- Cross rail at the front of a glove box's roof, where the roof meets a sloping lid opening at 125°. It carries the lid's hinges, holds the roof pane and gives the lid's seal a seat.
- Datum: the middle of the edge between roof and slope.
- Corner blocks start 425 mm to either side. Their legs follow the bend and reach 18 mm into the rail.
- Roof pane: 3 mm polycarbonate, 3 to 6 mm below the roof face, its edge 33 mm behind the datum. Its conductive rubber channel is 10 mm deep and squeezed from 6.6 to 6 mm wide.
- Lid seal: a 6 mm strip that lands 17.7 to 23.7 mm down the slope.
- Two friction hinges of 4 N·m lie flat on the roof face. Each has two M4 screws, 386 and 402 mm from the middle and 11.7 mm behind the edge; its leaf ends 9 mm behind them.
- 300 a year; -20 to +70 °C; gas at 75 Pa; charge drains through the rail.

A 125° hollow section with a pane groove is not a stock tube, so it gets its own die and is extruded in 6063-T6, then cut to 850 mm.

Both outer flanks are 30 mm wide. The seal lands as far as 23.7 mm down the slope, so a 20 mm flank would leave it hanging over the edge. The tube is 20 mm deep with 1.5 mm walls.

Only the roof side has a groove, 6 mm wide and 10 mm deep, with lips cut at 45° at both ends to meet the side bars. The slope side borders the opening and stays plain.

Each hinge can pry on its screws with 4 N·m / 9 mm / 2 = about 220 N. A thread cut in the 1.5 mm wall would have only two turns. Four 6 mm holes therefore take M4 rivet nuts, and are countersunk to 7 mm so that the leaves lie flat. The outermost holes begin 20 mm from the ends, clear of the corner legs.

The model, in FreeCAD:

```python
"""Head rail, drawn upside down: the origin is the middle of the edge between roof and slope, y runs back along the roof face and z down into the rail.
SLOPE, OUTWARD, SILL_EDGE and LID_AXIS are the whole box's, with z up."""

import FreeCAD as App
import Part
from FreeCAD import Vector
from math import cos, radians, sin, tan

X, Y, Z = Vector(1, 0, 0), Vector(0, 1, 0), Vector(0, 0, 1)
BOTH = (-1, 1)
WIDTH = 890
TOP = 700
SILL_Z, LEAN = 305, 35
HEAD_Y = (TOP - SILL_Z) * tan(radians(LEAN))
TILT = App.Rotation(X, -LEAN)
SLOPE, OUTWARD = TILT.multVec(Z), -TILT.multVec(Y)
TUBE, WALL, LIP, GROOVE, EDGE_R = 20, 1.5, 10, 6, 1.5
HEAD = (90 + LEAN, 30)  # angle between a section's flanks, and their width
GAP = 2.7
FRICTION_R = 5
FRICTION_PITCH = 16
FRICTION_X = 394
FRICTION_FIXED = 42
RIVET_4 = 6
RIVET_SINK = 0.5


def pair(pitch, middle=0):
    return [middle - pitch / 2, middle + pitch / 2]


def clear(span):
    """The length of the bar between two corner blocks."""
    return span - 2 * TUBE


SILL_EDGE = Vector(WIDTH / 2, 0, SILL_Z)
LID_AXIS = SILL_EDGE + OUTWARD * (GAP + TUBE + FRICTION_R)
LID_AXIS += SLOPE * ((TOP + FRICTION_R - LID_AXIS.z) / SLOPE.z)


def outline(form, inset=0, depth=TUBE):
    """A bar's tube: the outer edge at the origin, the first flank along y."""
    angle, flank = form
    mitre, far, deep = 1 / tan(radians(angle / 2)), flank - inset, depth - inset
    first = [(inset * mitre, inset), (far, inset), (far, deep)]
    bend = [(deep * mitre, deep), second_flank(form, far, deep)]
    return [*first, *bend, second_flank(form, far, inset)]


def second_flank(form, along, deep):
    a = radians(form[0])
    return along * cos(a) + deep * sin(a), along * sin(a) - deep * cos(a)


def prism(points, direction):
    return Part.Face(Part.makePolygon(points + points[:1])).extrude(direction)


length = clear(WIDTH)
flank = HEAD[1]

# Tube
tube = prism([Vector(-length / 2, y, z) for y, z in outline(HEAD)], X * length)
outer_edge = [e for e in tube.Edges if e.CenterOfMass.Length < 1e-4]
tube = tube.makeFillet(EDGE_R, outer_edge)
tube = tube.cut(prism([Vector(-length / 2, y, z) for y, z in outline(HEAD, WALL)], X * length))

# The lips of the groove are mitred to meet those of the next bar
end = length / 2 - LIP
lips = []
for z in (0, WALL + GROOVE):
    corners = [(-length / 2, flank), (length / 2, flank), (end, flank + LIP), (-end, flank + LIP)]
    lips.append(prism([Vector(x, y, z) for x, y in corners], Z * WALL))
rail = tube.multiFuse(lips).removeSplitter()

# Countersunk holes through the roof wall
screws = [x for k in BOTH for x in pair(FRICTION_PITCH, k * FRICTION_X)]
screw_y = LID_AXIS.y + FRICTION_FIXED - HEAD_Y
for x in screws:
    place = Vector(x, screw_y, 0)
    rail = rail.cut(Part.makeCylinder(RIVET_4 / 2, WALL, place))
    rail = rail.cut(Part.makeCone(RIVET_4 / 2 + RIVET_SINK, RIVET_4 / 2, RIVET_SINK, place))

result = rail
Part.show(result)
```
